Inside a servo's gear train, this pinion passes up to 0.32 N·m from one wheel to the next, in both directions. That is the torque at stall; running free, it turns at up to 1,150 rpm.

Datum: the thrust face of the lower bush, on the pinion's axis. That bush has a bore of 2.018 mm and reaches down to -1.8. The upper bush has the same bore, with its thrust face at 4.9 and its end at 6.7.

The driving wheel is fixed to the pinion by a web 1.7 thick, from 0.1 to 1.8. It is put on from below, and its hole can be cut to any outline you choose. The driven wheel has 36 teeth, module 0.4, 20°, shifted -0.5. It lies 9 mm away at heights 2.3 to 4.7 and must turn four times slower.

Grease is the only lubricant. 4,000 a year.

A quarter of 36 teeth is nine, and so few need a shift of +0.5 to keep their roots strong. The root diameter is then 3.0 mm. A 2 mm bore would leave only 0.5 under the teeth, so the pinion is solid, with a 2 mm journal 1.8 long at each end.

The teeth carry 178 N (0.32 / 0.0018), roughly 600 MPa at the root over the 2.4 face. That asks for 16MnCr5, case-hardened. It is turned, hobbed and hardened, and both journals are then ground in one holding, so that they run true in the bushes.

For the driving wheel, the lowest 1.8 mm of the teeth is turned down to 4.015 and pressed into a hole of the same outline. The teeth carry the torque, and the step above them stops the wheel. A 0.2 lead-in starts the press. The toothed body is 4.75 long, which leaves 0.15 of end play.

The model, in build123d:

```python
"""Second pinion. Cut on its own shaft, which runs in a bush at each end."""

import math
from collections import namedtuple
from build123d import *

LEAD_IN = 0.2  # chamfer on seats, spigots and shaft ends
Mesh = namedtuple("Mesh", "module pinion wheel width thinning")  # teeth of each gear, the wheel's width, and what comes off each tooth for backlash
MESH_3 = Mesh(0.4, 9, 36, 2.4, 0.01)
PRESSURE_ANGLE, SHIFT, TIP_CUT = 20, 0.5, 0.1  # in modules: pinions are shifted out and their tips shortened, wheels are shifted in
PIN_D = 2
PRESS = 0.015  # interference of pinion stubs and bushes
SECOND_PINION_L = 4.75
SECOND_SOCKET_D = 4
SECOND_STUB_L = 1.8
SECOND_JOURNAL_L = 1.8


def polar(radius, degrees):
    return radius * math.cos(math.radians(degrees)), radius * math.sin(math.radians(degrees))


def rounds(part, z, *diameters):
    """The circular edges of these diameters at height z."""
    return [edge for edge in part.edges().filter_by(GeomType.CIRCLE) if abs(edge.arc_center.Z - z) < 1e-4 and any(abs(2 * edge.radius - d) < 1e-4 for d in diameters)]


def tip_diameter(mesh, pinion):
    return mesh.module * (mesh.pinion + 2 * (1 + SHIFT - TIP_CUT) if pinion else mesh.wheel + 2 * (1 - SHIFT))


def flank(mesh, pinion, steps=4):
    """Radius and half angle of an involute tooth of the mesh's pinion or wheel, from root to tip."""
    module, alpha = mesh.module, math.radians(PRESSURE_ANGLE)
    teeth, shift = (mesh.pinion, SHIFT) if pinion else (mesh.wheel, -SHIFT)
    pitch_r = module * teeth / 2
    base_r = pitch_r * math.cos(alpha)
    root_r = pitch_r + module * (shift - 1.25)
    tip_r = tip_diameter(mesh, pinion) / 2
    at_base = (module * (math.pi / 2 + 2 * shift * math.tan(alpha)) - mesh.thinning) / (2 * pitch_r) + math.tan(alpha) - alpha
    first, last = (math.sqrt(max((r / base_r) ** 2 - 1, 0)) for r in (root_r, tip_r))
    rolls = [math.sqrt(first**2 + (last**2 - first**2) * k / steps) for k in range(steps + 1)]
    points = [(base_r * math.hypot(1, t), math.degrees(at_base - t + math.atan(t))) for t in rolls]
    return [(root_r, points[0][1]), *points[1:]]


def toothed(side, teeth):
    """A gear's outline from one flank, with a tooth on +x."""
    (root_r, root_half), (tip_r, _) = side[0], side[-1]
    edges = []
    for k in range(teeth):
        mid, step = 360 * k / teeth, 360 / teeth
        rising = [Vector(polar(r, mid - half)) for r, half in side]
        falling = [Vector(polar(r, mid + half)) for r, half in reversed(side)]
        edges += [Edge.make_spline(rising), Edge.make_three_point_arc(rising[-1], polar(tip_r, mid), falling[0]), Edge.make_spline(falling),
                  Edge.make_three_point_arc(falling[-1], polar(root_r, mid + step / 2), polar(root_r, mid + step - root_half))]
    return Face(Wire(edges))


def pinion_outline(mesh):
    return toothed(flank(mesh, True), mesh.pinion)


def stubbed_pinion(mesh, length, socket_d, stub_l, stub_on_top=False):
    """A pinion whose teeth are turned down at one end, where they are pressed into its wheel; that end has a lead-in."""
    stub_r = (socket_d + PRESS) / 2
    side = [(0, 0), (stub_r - LEAD_IN / 2, 0), (stub_r, LEAD_IN), (stub_r, stub_l), (socket_d, stub_l), (socket_d, length), (0, length)]
    with BuildPart() as pinion:
        extrude(pinion_outline(mesh), length)
        with BuildSketch(Plane.XZ):
            Polygon(*[(r, length - z if stub_on_top else z) for r, z in side], align=None)
        revolve(axis=Axis.Z, mode=Mode.INTERSECT)
    return pinion.part


with BuildPart() as pinion:
    add(stubbed_pinion(MESH_3, SECOND_PINION_L, SECOND_SOCKET_D, SECOND_STUB_L))
    with Locations((0, 0, SECOND_PINION_L / 2)):
        Cylinder(PIN_D / 2, SECOND_PINION_L + 2 * SECOND_JOURNAL_L)
    chamfer(rounds(pinion, -SECOND_JOURNAL_L, PIN_D) + rounds(pinion, SECOND_PINION_L + SECOND_JOURNAL_L, PIN_D), LEAD_IN)

result = pinion.part
```
